- Rear half of a hand-held blind remote. The battery may come out only with a tool, and must stay in place when the remote is dropped.
- Datum: the remote's middle, z from its back plane, y along its length.
- Front half: outline at the joint, z 8.4, is 79 x 36.6 mm with full-round ends. Its lip reaches down to z 7.2, with its outer face 1 mm inside the outline.
- Front half's bosses for 2.2 x 6.5 screws (head 4.2 x 1.8): at (0, ±34.8), ending at z 4.6.
- Front half's pegs, 2 mm across: at (-12.2, ±11), down to z 4.6.
- Board's rear face: z 6.6. It needs backing at the pegs against key presses of about 3 N.
- Cell: 20 mm across, centred, z 4.1 to 6.6, slides out toward +y. Its clip reaches down to z 2.5.
- 50,000 a year.

This is a shallow ABS tray with 2 mm walls that comes out of the mould with a straight pull. A rebate round the rim takes the front's lip with 0.1 mm at the side and 0.2 mm below, so the halves line up by themselves.

Two screws close the remote, which puts a tool between a child and the cell. Their heads sit in wells 4.9 mm across and 3 deep, so they stay below the surface, with 1.6 mm of plastic under each head. The wells' posts run into the end walls.

The floor at z 2 clears the clip by 0.5 mm. On it stands a rib, 1.2 mm thick and 10 long, that begins 0.5 mm from the cell's edge on its open side. In a fall the cell meets the rib before it can leave the clip; with the back off, it slides out freely.

Two hollow posts, 4.2 mm across, take the ends of the pegs and back the board.

The part in OpenSCAD (millimetres):

```openscad
// Remote back.

$fn = 192;
eps = 0.01;

WALL = 2;
DRAFT = 1;
RIB_DRAFT = 0.6;
PLAY = 0.1;
INSIDE_R = 0.5;
CLEAR_D = 2.5;
WEB = 1.2;
POST_D = 7.4;
POST_BORE = 4.9;
EYE_X = -12.2;
PEG_HOLE = 2.15;
EYE_D = 4.2;
REMOTE_L = 79;
REMOTE_W = 36.6;
REMOTE_PARTING = 8.4;
REMOTE_DRAFT = 2;
REMOTE_BACK_R = 3.5;
REMOTE_BOARD_Z = 6.6;
REMOTE_PEG_Y = 11;
REMOTE_PEGS = [for (end = [1, -1]) [EYE_X, end * REMOTE_PEG_Y]];
REMOTE_SCREW_Y = 34.8;
REMOTE_SEAT_Z = 3;
REMOTE_POST_Z = 4.6;
REMOTE_REBATE = 0.9;
REMOTE_LIP_H = 1.2;
CELL_D = 20;
CELL_STOP_L = 10;
CELL_STOP_GAP = 0.5;  // a rib in the back keeps the cell in its clip when the remote falls

// A round boss or core pin, d across at z0 and narrowing toward z1.
module peg(d, z0, z1, angle = 0) {
    height = abs(z1 - z0);
    tip = d / 2 - height * tan(angle);
    translate([0, 0, min(z0, z1)])
        cylinder(h = height, r1 = z1 > z0 ? d / 2 : tip, r2 = z1 > z0 ? tip : d / 2);
}

// A round-ended body between the two end centres of the remote's plan.
module remote_plan() {
    hull()
        for (end = [1, -1])
            translate([0, end * (REMOTE_L - REMOTE_W) / 2, 0])
                children();
}

// A drafted body, open edge at z0, whose lower edge at z1 is rounded.
module tub(inset, z0, z1, angle, radius) {
    r0 = REMOTE_W / 2 - inset;
    r1 = r0 - (z0 - z1) * tan(angle);
    arc_x = r1 + radius * tan(angle) - radius / cos(angle);
    steps = 24;
    remote_plan()
        rotate_extrude()
            polygon(concat(
                [[0, z0], [0, z1]],
                [for (i = [0 : steps])
                    let (a = -90 + (90 - angle) * i / steps)
                    [arc_x + radius * cos(a), z1 + radius + radius * sin(a)]],
                [[r0, z0]]
            ));
}

// the room inside, less the screw posts, and the rebate for the front's lip
module room() {
    rebate_z = REMOTE_PARTING - REMOTE_LIP_H - 2 * PLAY;
    difference() {
        union() {
            tub(WALL, REMOTE_PARTING, WALL, REMOTE_DRAFT, INSIDE_R);
            remote_plan()
                peg(REMOTE_W - 2 * REMOTE_REBATE, rebate_z, REMOTE_PARTING + eps);
        }
        for (end = [1, -1])
            hull()
                for (y = [REMOTE_SCREW_Y, REMOTE_SCREW_Y + POST_D])
                    translate([0, end * y, 0])
                        peg(POST_D, WALL - eps, REMOTE_POST_Z, DRAFT);
    }
}

// the cell's stop stands edge-on before the clip's open side
module cell_stop() {
    stop_y = CELL_D / 2 + CELL_STOP_GAP;
    height = REMOTE_BOARD_Z - CELL_STOP_GAP - WALL;
    taper = 2 * height * tan(RIB_DRAFT);
    translate([0, stop_y + CELL_STOP_L / 2, WALL - eps])
        linear_extrude(height = height + eps,
                       scale = [1 - taper / WEB, 1 - taper / CELL_STOP_L])
            square([WEB, CELL_STOP_L], center = true);
}

difference() {
    union() {
        difference() {
            tub(0, REMOTE_PARTING, 0, REMOTE_DRAFT, REMOTE_BACK_R);
            room();
        }
        for (p = REMOTE_PEGS)
            translate(p)
                peg(EYE_D, WALL - eps, REMOTE_BOARD_Z, DRAFT);
        cell_stop();
    }
    for (end = [1, -1])
        translate([0, end * REMOTE_SCREW_Y, 0]) {
            peg(POST_BORE, -eps, REMOTE_SEAT_Z, DRAFT);
            peg(CLEAR_D, REMOTE_SEAT_Z - eps, REMOTE_POST_Z + eps);
        }
    for (p = REMOTE_PEGS)
        translate(p)
            peg(PEG_HOLE, REMOTE_BOARD_Z + eps, WALL, RIB_DRAFT);
}
```
